- Fixed post about which the head of a display figure turns.
- Datum: flat top of the neck, 39 mm wide, with four M4 threads on a 22 mm square round the axis.
- Two 6001 bearings (12 × 28 × 8 mm) sit with their lower faces 11 and 36 mm above the datum, with a 17 mm sleeve between their inner rings. Their inner rings must be held both ways.
- A servo in the head turns itself against the spindle's top end, with 3 N m at most. Its hub starts 51.5 mm up and has a slot 6 mm wide, with room for the spindle up to 57.5 mm.
- The head's travel ends on a 5 mm pin, 19 mm in front of the axis.
- Push on the head: 100 N, up to 200 mm above the datum.
- Screw heads must stay below the turning parts, which come down to 6.8 mm above the datum within 24.5 mm of the axis. Beyond that, the head's housing comes down to 3 mm. 40 a year.

Bending at the lower bearing governs: 100 N × 189 mm on a 12 mm shaft is 111 MPa. C45 carries that with ample margin, so the bearings' own bore can stay the shaft size.

The foot is a flange of 46 × 6 mm, with four countersunk M4 screws and a hole for the stop pin. A 16 mm collar up to 11 mm supports the lower inner ring. A clip in a groove 0.1 mm above the upper bearing holds the rings down.

The top steps to 11 mm, so the bearings pass it freely. It ends at 57 mm in a tang 5.95 mm thick and 7 mm long. A tang lets the hub drop on from above and takes torque both ways. With 5.5 mm engaged, 3 N m presses on its edges with less than 45 MPa.

Both bearing seats are turned in one chucking to keep them in line; then tang and flange holes are machined.

The model, in CadQuery:

```python
"""Neck spindle. Stands still on the neck: seats for two 6001 bearings, a groove for a DIN 6799 clip, and a tang for the servo's hub."""

import cadquery as cq

SIDES = (1, -1)
CLEAR = {2: 2.2, 2.5: 2.7, 3: 3.4, 4: 4.5, 5: 5.5, 6: 6.6, 8: 9}
SINK = 2.24  # ISO 10642 head, in diameters
PAN_PIN = 5
PAN_PIN_R = 19
FLANGE_D, FLANGE_T, FLANGE_PITCH, COLLAR_D = 46, 6, 22, 16
BEARING_BORE = 12
BEARING_W = 8
BEARING_PITCH = 25
BLOCK_Z = 11
BEARING_TOP = BLOCK_Z + BEARING_PITCH + BEARING_W
CLIP_D, CLIP_GROOVE, GROOVE_Z = 8, 1.05, BEARING_TOP + 0.1  # DIN 6799
SPINDLE_STEP, SPINDLE_TOP, TIP_D, TANG, TANG_H, TANG_PLAY = 47, 57, 11, 6, 7, 0.05
LEAD_IN = 0.5

seat, tip = BEARING_BORE / 2, TIP_D / 2

spindle = (
    cq.Workplane("XZ")
    .polyline([
        (0, 0), (FLANGE_D / 2, 0), (FLANGE_D / 2, FLANGE_T), (COLLAR_D / 2, FLANGE_T),
        (COLLAR_D / 2, BLOCK_Z), (seat, BLOCK_Z), (seat, GROOVE_Z), (CLIP_D / 2, GROOVE_Z),
        (CLIP_D / 2, GROOVE_Z + CLIP_GROOVE), (seat, GROOVE_Z + CLIP_GROOVE),
        (seat, SPINDLE_STEP - LEAD_IN), (tip, SPINDLE_STEP),
        (tip, SPINDLE_TOP - LEAD_IN), (tip - LEAD_IN, SPINDLE_TOP), (0, SPINDLE_TOP),
    ])
    .close()
    .revolve(360, (0, 0, 0), (0, 1, 0))
)

tang_flats = (
    cq.Workplane("XY", origin=(0, 0, SPINDLE_TOP - TANG_H))
    .pushPoints([(0, s * ((TANG - TANG_PLAY) / 2 + 2)) for s in SIDES])
    .box(TIP_D, 4, TANG_H, centered=(True, True, False))
)

result = (
    spindle.cut(tang_flats)
    .copyWorkplane(cq.Workplane("XY", origin=(0, 0, FLANGE_T)))
    .rarray(FLANGE_PITCH, FLANGE_PITCH, 2, 2)
    .cskHole(CLEAR[4], 4 * SINK, 90)
    .pushPoints([(0, -PAN_PIN_R)])
    .hole(PAN_PIN)
)
```
